A wheeled robot's two fixed front axles are held in split clamps on its floor. This part spreads their load into the floor and gives the clamp screws their threads.

Datum: middle of the floor between the wheels; x along the robot, y across.
- Floor: 2 mm steel tray, 248 mm wide inside, bend radius 2. It has an 8 mm hole under every screw.
- Two clamps, 46 × 46 mm, centred at y ±93. Each has four M6 screws, 32 apart in x and 26 in y, which reach 7 mm below the clamp.
- An inertial sensor, 66 mm long over its ears, is held by two M4 screws at x ±27.5, y 0.
- Worst load: 585 N upward at each wheel, 137 mm outboard of the clamp's middle, and 25 N m about the axle.
- At most 10 mm of height under the clamps.
- 200 a year.

The screws that hold the clamps decide the thickness. About the clamp's inner edge, 585 N × 160 mm is 94 N m, which pulls each outer M6 with about 1.2 kN. The 2 mm floor holds barely two turns of thread. A 6 mm plate gives six and uses nearly all of the screw's 7 mm reach.

I take S235, because it welds to the steel tray, and laser cut it to 80 × 232 mm with 4 mm corners. The 232 ends flush with the clamps' outer edges and stays clear of the tray's bends. The 80 carries the sensor's ears with 7 mm to spare at each end.

Eight M6 and two M4 threads go right through. They are tapped after welding, so that heat and spatter can't spoil them.

CAD program (build123d, mm):

```python
"""Axle plate."""

import math
from collections import namedtuple
from build123d import *

Bore = namedtuple("Bore", "at along d depth kind countersink", defaults=("drill", 0))
DOWN = (0, 0, -1)
SIDES = (-1, 1)
PITCH = {2: 0.4, 2.5: 0.45, 3: 0.5, 4: 0.7, 5: 0.8, 6: 1, 8: 1.25, 12: 1.75, 16: 2}  # ISO 261 coarse


def tan(angle):
    return math.tan(math.radians(angle))


def grid(a, b, centre=(0, 0)):
    return [(centre[0] + i * a / 2, centre[1] + j * b / 2) for i in SIDES for j in SIDES]


def holes_at(points, z, d, depth, kind="drill", sunk=0, along=DOWN):
    return [Bore((*p, z), along, d, depth, kind, sunk) for p in points]


AXLE_PLATE = (80, 232, 6)
CLAMP_Y = 93
CLAMP_SCREWS = grid(32, 26)
IMU = (44, 44, 22)
UNIT_EAR = 11
CLAMP_BOLTS = [(x, y + s * CLAMP_Y) for s in SIDES for x, y in CLAMP_SCREWS]
IMU_SCREWS = [(s * (IMU[0] + UNIT_EAR) / 2, 0) for s in SIDES]
AXLE_PLATE_TAPS = holes_at(CLAMP_BOLTS, AXLE_PLATE[2], 6, AXLE_PLATE[2], "tap") + holes_at(IMU_SCREWS, AXLE_PLATE[2], 4, AXLE_PLATE[2], "tap")


def spot(at, way, x=None):
    """A place whose z points along way."""
    return Plane(origin=at, z_dir=way, x_dir=x).location


def oblong(length, width, radius=0, centre=(0, 0), plane=Plane.XY):
    with BuildSketch(plane) as sketch:
        with Locations(centre):
            if length == width <= 2 * radius:
                Circle(length / 2)
            elif 2 * radius >= min(length, width):
                SlotOverall(max(length, width), min(length, width), rotation=90 * (width > length))
            elif radius:
                RectangleRounded(length, width, radius)
            else:
                Rectangle(length, width)
    return sketch.sketch


def drilled(holes):
    """Cuts holes; a blind thread is drilled three pitches deeper and ends in the drill's point."""
    cutters = []
    for hole in holes:
        r, lead = hole.d / 2, hole.d / 4
        mouth = [(hole.countersink / 2, -lead), (hole.countersink / 2, 0), (r, hole.countersink / 2 - r)] if hole.countersink else [(r, -lead)]
        floor = [(0, hole.depth)]
        if hole.kind == "blind tap":
            core, deep = r - PITCH[hole.d] / 2, hole.depth + 3 * PITCH[hole.d]
            floor = [(core, hole.depth), (core, deep), (0, deep + core * tan(31))]
        elif "blind" in hole.kind:
            core, deep = r - 0.1 * ("ream" in hole.kind), hole.depth + 0.8
            floor = [(core, hole.depth)] * (core < r) + [(core, deep), (0, deep + core * tan(31))]
        section = Face(Wire.make_polygon([(u, 0, v) for u, v in [(0, -lead), *mouth, (r, hole.depth), *floor]]))
        cutters.append(spot(hole.at, hole.along) * Solid.revolve(section, 360, Axis.Z))
    add(cutters, mode=Mode.SUBTRACT)


def slab(length, width, height, radius=0, centre=(0, 0), z=0, mode=Mode.ADD):
    extrude(oblong(length, width, radius, centre, Plane.XY.offset(z)), height, mode=mode)


size = AXLE_PLATE
radius = 4
holes = AXLE_PLATE_TAPS
centre = (0, 0)

with BuildPart() as piece:
    slab(*size, radius, centre)
    if holes:
        drilled(holes)

result = piece.part
```
